Behind the work station of a small jig stands an upright that carries a press cylinder and stops a slide. Datum: press axis, base plate top, y rearward.
- Base: M5 screws from below at (-4.5, 19.5) and (4.5, 29.5), 3 mm dowels at (5.5, 17.5) and (-5.5, 31.5), standing 5 out.
- Press mount: 34 wide, on a face at y = 10 from z = 108.5 to 121. M4 screws at x = ±12.5, z = 113.
- Nest in front: rear face at y = 12, up to z = 58.5. A needle point must get out rearward at z = 55.5, x = 0.
- Slide: halts at x = -12, below z = 37. It needs an adjustable M5 stop at y = 18.5, z = 21, and an M8 x 1 shock absorber at z = 35.
- Above z = 58 a plate on the slide comes to x = -17.5, as far back as y = 13.5.
- Forces: 55 N from press or slide.
- Ten a year.

The neighbours shape this piece more than the load does. The press pushes up with 55 N, 24.5 mm in front of the column's middle: 1.35 Nm on a 20 x 24 section, about 2 MPa even across the shock absorber's hole. So 6061 is ample; it is milled from one bar and anodised.

Up to z = 48.5 the column is only 20 wide, because the slide halts at x = -12 and a wider foot would be in its way. Above that it is 34 wide, to back the whole press mount. That leaves 0.5 mm to the plate on the slide.

The front face stands at y = 12.5, 0.5 clear of the nest, so the dowels alone place the column. From z = 100 the head comes forward 2.5 mm to the press mount's face.

Stop screw and shock absorber thread right through the 20 mm foot, so both adjust from the far side. A 3 mm hole lets the needle's point out.

The part in CadQuery (millimetres):

```python
"""Column. Here y = 0 is its front face, 12.5 behind the press axis; x and z are as in the brief."""

import cadquery as cq

SIDES = (-1, 1)
PITCH = {2: 0.4, 2.5: 0.45, 3: 0.5, 4: 0.7, 5: 0.8, 6: 1, 8: 1.25}
LEAD_IN = 0.3
DOWEL_D = 3
DOWEL_HOLE = 6
SLIP_FIT = 0.02
CYL_FOOT_AXIS = 10
CYL_FOOT_REACH = 8
CYL_FOOT_SPAN = 25
GRIP_Y = -123
WALL_T = 6
FINGER_T = 2
CAP_Z = 55.5
STATION_Y = GRIP_Y + WALL_T + FINGER_T / 2
NEST_W, NEST_D, NEST_H, NEST_FRONT = 20, 23, 48.5, -127
CAP_Y, COLUMN_GAP, NEEDLE_HOLE = NEST_FRONT + NEST_D, 0.5, 3
COLUMN_W, COLUMN_D, COLUMN_H, COLUMN_Y, HEAD_Z = 34, 24, 124, CAP_Y + COLUMN_GAP, 100
HEAD_OUT = COLUMN_Y - STATION_Y - CYL_FOOT_AXIS
COLUMN_SCREWS, COLUMN_DOWELS = [(-4.5, 7), (4.5, 17)], [(5.5, 5), (-5.5, 19)]
COLUMN_THREAD = 9
HEAD_THREAD = 8
STOP_Y = 6
STOP_Z = 21
DAMPER_Z = 35
PRESS_Z = 121


def block(width, depth, height, y, z):
    """A box centred on x = 0, with its front at y and its underside at z."""
    return cq.Workplane("XY", origin=(0, y, z)).box(width, depth, height, centered=(True, False, False))


def turned(*profile):
    """A solid of revolution about z through (diameter, z) points."""
    points = [(d / 2, z) for d, z in profile]
    return cq.Workplane("XZ").polyline(points).close().revolve(360, (0, 0, 0), (0, 1, 0)).val()


def hole(d, depth, lead=LEAD_IN):
    """A through hole with a lead-in at its mouth."""
    return turned((0, 0), (d + 2 * lead, 0), (d, -lead), (d, -depth), (0, -depth))


def tap_drill(d):
    return round(d - PITCH[d], 2 if d <= 3 else 1)


def blind_hole(d, depth, core, beyond, point=0.3):
    """A tapped or reamed hole, and under it what is left of the drill's hole and point."""
    floor = depth + beyond
    return turned(
        (0, 0),
        (d + 2 * LEAD_IN, 0),
        (d, -LEAD_IN),
        (d, -depth),
        (core, -depth),
        (core, -floor),
        (0, -floor - point * core),
    )


def tapped(d, depth):
    return blind_hole(d, depth, tap_drill(d), 2 * PITCH[d])


def reamed(d, depth):
    return blind_hole(d, depth, round(d - 0.2, 1), 0.8)


def drill(body, plane, points, tool):
    """Cut the tool into the body at these points of a work plane."""
    return body.copyWorkplane(plane).pushPoints(points).cutEach(lambda loc: tool.moved(loc), True)


PRESS_FOOT_SCREWS = [(s * CYL_FOOT_SPAN / 2, PRESS_Z - CYL_FOOT_REACH) for s in SIDES]

head_front = cq.Workplane("XZ", origin=(0, -HEAD_OUT, 0))
front = cq.Workplane("XZ")
right = cq.Workplane("YZ", origin=(NEST_W / 2, 0, 0))
underside = cq.Workplane("YX")  # looks down; its points are (y, x)

column = (
    block(NEST_W, COLUMN_D, NEST_H, 0, 0)
    .union(block(COLUMN_W, COLUMN_D, COLUMN_H - NEST_H, 0, NEST_H))
    .union(block(COLUMN_W, HEAD_OUT, COLUMN_H - HEAD_Z, -HEAD_OUT, HEAD_Z))
)
column = drill(column, head_front, PRESS_FOOT_SCREWS, tapped(4, HEAD_THREAD))
column = drill(column, front, [(0, CAP_Z)], hole(NEEDLE_HOLE, COLUMN_D))  # lets the needle's point out rearward
for d, z in ((5, STOP_Z), (8, DAMPER_Z)):  # M5 stop screw, M8x1 shock absorber
    column = drill(column, right, [(STOP_Y, z)], hole(d, NEST_W))
column = drill(column, underside, [(y, x) for x, y in COLUMN_SCREWS], tapped(5, COLUMN_THREAD))
column = drill(column, underside, [(y, x) for x, y in COLUMN_DOWELS], reamed(DOWEL_D + SLIP_FIT, DOWEL_HOLE))

result = column
```
